One finger of a robot hand is bent by a short link that pushes on a crank. This pin joins the two.

Measure from the middle of the link, along the pin. The link is 1.5 mm thick and its hole is 2.53 mm. The crank has two aluminium lugs, from 2.65 to 4.4 mm on each side, with 2.5 mm holes. The next finger passes close by, so the pin must stay within 6 mm on each side.

The link pushes with up to 87 N while crank and link turn against each other, for 500,000 strokes. The pin must not wander sideways, and it has to come out for repair with hand tools. The room between the lugs can be reached from behind. We need 2,000 a year.

A plain rod that is the same from both ends goes in either way round. It is 8.8 mm long, flush with the lugs, and 2.47 mm thick, which leaves 0.03 mm of play in them.

Two grooves of 1.9 mm diameter, 0.6 wide, take clips in the free room between link and lugs. The clips meet the lugs' inner faces after about 0.2 mm, so nothing is needed outside.

Each lug carries half of the load, 43.5 N. At the groove's inner edge the moment is 43.5 N x 1.58 mm = 69 N mm, which gives about 100 MPa in the 1.9 mm core. Strength is ample, and wear under the link decides the material: stainless 420, turned, hardened and ground. Chamfers of 0.3 mm lead it through three holes in line.

The model, in CadQuery:

```python
"""Crank pin."""

import cadquery as cq

FINGER_PITCH = 15
LUG_GAP = 5.3
CRANK_W = 8.8
CRANK_PIN_D = 2.5
LEAD_IN = 0.3

PIVOT_PLAY = 0.03
CLIP_GROOVE = {1.5: 0.5, 1.9: 0.6}
CRANK_RODS = {"cross": (FINGER_PITCH + CRANK_W / 2, FINGER_PITCH - CRANK_W / 2 - 0.7, 0.08), "index": (CRANK_W / 2, LUG_GAP / 2 - 0.7, PIVOT_PLAY)}
kind = "index"

half, a, play = CRANK_RODS[kind]
r, b = (CRANK_PIN_D - play) / 2, a + CLIP_GROOVE[1.9]
# A half section in (r, z), to revolve about z.
end = [(r, a), (0.95, a), (0.95, b), (r, b), (r, half - LEAD_IN), (r - LEAD_IN, half), (0, half)]
rod = (
    cq.Workplane("XZ")
    .polyline([*end, *((x, -z) for x, z in end[::-1])])
    .close()
    .revolve(360, (0, 0, 0), (0, 1, 0))
)

result = rod
```
